The plinth of a floor-standing cabinet has two steel U-beams, 796 mm long and open toward each other; this part closes each end of the plinth and holds the beams parallel. Measured from the plinth's centre at floor level, the inner faces of the beams' webs lie 278 mm to front and rear, and the beams end 398 mm to the side; between their flanges 94 mm of height is free, less an inside bend radius of 2 mm, and each web has two 6 mm holes at either end, 380 mm to the side and 25 and 75 mm up, reached from outside. The beams alone carry the cabinet, up to 220 kg, on a plant-room floor that may be uneven and damp, and 1000 of these parts are needed a year.

The part spaces two beams and closes a gap, but must take no weight. I make it from 2 mm DC01 sheet, laser-cut, folded to a U and powder coated against the damp floor.

Over its two end flanges it measures 556 mm, so each flange lies flat on a beam's web. The flanges are 30 mm deep and have 4.3 mm holes behind the beams' 6 mm ones: a 5.5 mm tapping screw passes the beam and cuts its thread here, with no nut to hold inside the plinth. Two screws, 50 mm apart, keep each joint from turning.

The height is 89 mm, from 4.5 to 93.5 mm above the floor. That leaves 2.5 mm to each beam flange, which also clears the 2 mm bend radius, and bumps of up to 4.5 mm in the floor don't reach the part. Front and rear are alike, so one part, turned round, fits both ends.

The part in build123d (millimetres):

```python
"""Plinth side."""

from build123d import *

DEPTH = 600
BASE_Z = 100
PLATE = 2
PILOT = 4.3
GUTTER_Y = 20
MID_Y = DEPTH / 2
PLINTH_H = BASE_Z - PLATE
PLINTH_X, PLINTH_SCREW_X, PLINTH_SCREW_ZS = 398, 380, (25, 75)
CUT = Mode.SUBTRACT
PLANES = {"x": Plane.YZ, "y": Plane.XZ, "z": Plane.XY}  # sketch axes: (y, z), (x, z), (x, y)
CENTRE = [(0, 0)]


def both(size):
    return (-size, size)


def discs(d, at=CENTRE, bore=0):
    with BuildSketch() as sketch:
        with Locations(*at):
            Circle(d / 2)
            if bore:
                Circle(bore / 2, mode=CUT)
    return sketch.sketch


def outline(points):
    """A polygon; a third number rounds that corner."""
    if sum(a[0] * b[1] - a[1] * b[0] for a, b in zip(points, points[1:] + points[:1])) < 0:
        points = points[::-1]
    with BuildSketch() as sketch:
        with BuildLine():
            Polyline(*[p[:2] for p in points], close=True)
        make_face()
        for u, v, r in (p for p in points if len(p) == 3):
            fillet(sketch.vertices().sort_by_distance((u, v, 0))[0], r)
    return sketch.sketch


def folded(path, t, r=None):
    """The section of bent sheet: path is one face, the metal lies to its left, r is the inside radius."""
    points = [Vector(p) for p in path]
    ways = [(b - a).normalized() for a, b in zip(points, points[1:])]
    near, far, r = [], [], r or t
    for point, before, after in zip(points, ways[:1] + ways, ways + ways[-1:]):
        other = point + Vector(0, 0, 1).cross(before + after) * (t / (1 + before.dot(after)))
        turn = before.cross(after).Z
        radii = [(), ()] if abs(turn) < 1e-6 else [(r + t,), (r,)] if turn > 0 else [(r,), (r + t,)]
        near.append((point.X, point.Y, *radii[0]))
        far.append((other.X, other.Y, *radii[1]))
    return outline(near + far[::-1])


def pad(axis, span, sketch, draft=0, mode=Mode.ADD):
    """Extrudes a sketch along an axis over span into the open part; with draft it narrows toward the span's end (widens, if negative)."""
    plane = PLANES[axis]
    start, end = (-s if axis == "y" else s for s in span)
    if draft:
        prisms = [Solid.extrude(face, (0, 0, abs(end - start))) for face in sketch.faces()]
        solids = [prism.draft(prism.faces().sort_by(Axis.Z)[1:-1], Plane.XY, draft) for prism in prisms]
        add([plane.offset(start).location * (s if end > start else s.mirror(Plane.XY)) for s in solids], mode=mode)
    else:
        extrude(plane.offset(min(start, end)).location * sketch, abs(end - start), dir=plane.z_dir, clean=mode != CUT, mode=mode)


def cut(axis, span, sketch, draft=0):
    pad(axis, span, sketch, draft, CUT)


end = MID_Y - GUTTER_Y - PLATE
with BuildPart() as part:
    pad("z", (4.5, PLINTH_H - 4.5), folded([(PLINTH_X - 30, -end), (PLINTH_X, -end), (PLINTH_X, end), (PLINTH_X - 30, end)], PLATE))
    cut("y", both(end), discs(PILOT, [(PLINTH_SCREW_X, z) for z in PLINTH_SCREW_ZS]))

result = part.part
```
